A robot's drive wheel hub is held on its shaft by one central M8 screw. This part spreads the screw's force onto the hub's end.

- The screw's head is 13 mm across and is tightened to about 10 kN.
- The hub's bore is 20 mm. A keyway 6 mm wide cuts into its face as far as 12.8 mm from the axis.
- The shaft ends 1 mm below the hub's face, so it gives no support.
- The wheel comes off over the hub's 40 mm pilot while this part stays in place.
- Wet floors and neutral detergent.
- 400 a year.

The screw's head pushes inside a 20 mm hole, so this washer works as a short plate in bending and a standard thin one won't do. With 10 kN acting about 4.5 mm inside the hub's edge, a cut across the diameter carries 10,000 x 4.5/π = 14.3 N m. At 6 mm thick the section modulus is (34 - 9) x 6²/6 = 150 mm³, which gives 95 MPa. At 3 mm it would be 380 MPa, beyond the yield of stainless 304.

The outside is 34 mm. That covers the keyway's corners with nearly 4 mm to spare and stays inside the 40 mm pilot, so the wheel passes over it. The hole is 9 mm, normal clearance for M8.

It is laser cut from stainless plate. Both faces are the sheet's own, so nothing needs turning, and it needs no coating against the wet floor.

The part in FreeCAD (millimetres):

```python
"""Hub washer."""

import FreeCAD as App
import Part
from FreeCAD import Vector

CLEAR = {3: 3.4, 4: 4.5, 5: 5.5, 6: 6.6, 8: 9, 10: 11}  # clearance holes, ISO 273
HUB_WASHER_D, HUB_WASHER_T = 34, 6


def rod(d, zs):
    return Part.makeCylinder(d / 2, zs[1] - zs[0], Vector(0, 0, zs[0]))


bore = CLEAR[8]
d = HUB_WASHER_D
length = HUB_WASHER_T

result = rod(d, (0, length)).cut(rod(bore, (0, length)))
Part.show(result)
```
